Two gear motors stick out behind a sewer crawler, and each needs a housing against knocks and 2 m of sewage, so 60 are made a year. The motor is 32 mm in diameter and ends, with its terminals, 85 mm behind the flat plate that carries it; the plate gives support up to 24.4 mm from the motor's axis. Four M3 screws come through the plate from inside on a 37.2 mm circle and stand 7 mm proud, and the motor's two leads leave through an 8 mm hole in the plate, 15 mm from the axis and 15 degrees off the middle between two screws, to opposite sides on the two motors.

A round motor asks for a closed tube. I turn it in one piece from aluminium 6061-T6 bar, which leaves a single joint to seal, and anodise it. At 60 a year a drawn or cast can wouldn't repay its tools.

The tube is 43 mm outside and 37 inside. Water at 2 m gives it well under 1 MPa of stress, so the 3 mm wall is there for knocks. It is 89 mm long with a 2.5 mm end, which leaves 1.5 mm behind the terminals.

At the plate the tube thickens to a 48.6 mm flange, just inside the plate's supporting face. A collar bored to 32.6 mm fits round the motor and gives the four M3 threads, 7.8 mm deep, their metal. An O-ring groove for a 42 mm ring runs outside the threads, so no screw stands in the wet.

The collar would block the leads, so a notch 12.4 mm wide is milled through its 11 mm on one side.

The model, in build123d:

```python
"""Motor pod."""

import math
from build123d import *

PITCH = {2: 0.4, 3: 0.5, 4: 0.7, 5: 0.8, 6: 1, 12: 1.5}
POINT = math.tan(math.radians(20))  # a 140 degree drill's cone, to its radius
GROOVE_W = 2.1
GROOVE_H = 1.15
MOTOR_D = 32
POD_D, POD_FLANGE, POD_L = 43, (48.6, 14), 89
POD_BORE, POD_COLLAR, POD_END, POD_PCD, POD_TAP, POD_SEAL = 37, (32.6, 11), 2.5, 37.2, 7.8, 42  # the screws stand inside the O-ring
LEAD_NOTCH = (12.4, 6.4)


def facing(plane, points, down=False):
    """The mouths of holes at points of a plane."""
    return [Plane(plane.from_local_coords((u, v, 0)), plane.x_dir, -plane.z_dir if down else plane.z_dir) for u, v in points]


def polar(pcd, count, start=90, centre=(0, 0)):
    return [(centre[0] + pcd / 2 * math.cos(t), centre[1] + pcd / 2 * math.sin(t)) for t in (math.radians(start + k * 360 / count) for k in range(count))]


def profile(*points):
    """Half section of a turned piece from (radius, z); a third number chamfers that corner, a negative one rounds it."""
    with BuildSketch() as half:
        Polygon(*[p[:2] for p in points], align=None)
        for r, z, size in (p for p in points if len(p) > 2):
            corner = half.vertices().sort_by_distance((r, z, 0))[0]
            chamfer(corner, size) if size > 0 else fillet(corner, -size)
    return Plane.XZ * half.sketch


def cut(places, *points):
    """Cuts a round hole of that half section, from (radius, depth), at each mouth."""
    cutter = Solid.revolve(profile(*[(r, -depth) for r, depth in points]).face(), 360, Axis.Z)
    with Locations(*places):
        add(cutter, mode=Mode.SUBTRACT)


def drill_depth(m, depth):
    return depth + 2 * PITCH[m]


def tapped(places, m, depth):
    core, deep = (m - PITCH[m]) / 2, drill_depth(m, depth)
    cut(places, (0, 0), (m / 2, 0), (m / 2, depth), (core, depth), (core, deep), (0, deep + POINT * core))


def groove_radii(bore):
    inner = bore / 2 - 0.1
    return inner, inner + GROOVE_W


def seal_groove(places, bore):
    inner, outer = groove_radii(bore)
    cut(places, (inner, 0), (outer, 0), (outer, GROOVE_H), (inner, GROOVE_H))


def lead_notch():
    with BuildSketch() as notch:
        with Locations((-MOTOR_D / 2, 0)):
            SlotOverall(*LEAD_NOTCH, rotation=90)
    return notch.sketch


(flange, high), (throat, collar), r = POD_FLANGE, POD_COLLAR, POD_D / 2
with BuildPart() as pod:
    revolve(profile((throat / 2, 0), (flange / 2, 0), (flange / 2, high, 1), (r, high), (r, POD_L, -2), (0, POD_L), (0, POD_L - POD_END), (POD_BORE / 2, POD_L - POD_END),
                    (POD_BORE / 2, collar), (throat / 2, collar)), Axis.Z)
    seal_groove(facing(Plane.XY, [(0, 0)], down=True), POD_SEAL)
    extrude(lead_notch(), collar, (0, 0, 1), mode=Mode.SUBTRACT)
    tapped(facing(Plane.XY, polar(POD_PCD, 4, 45), down=True), 3, POD_TAP)

result = pod.part
```
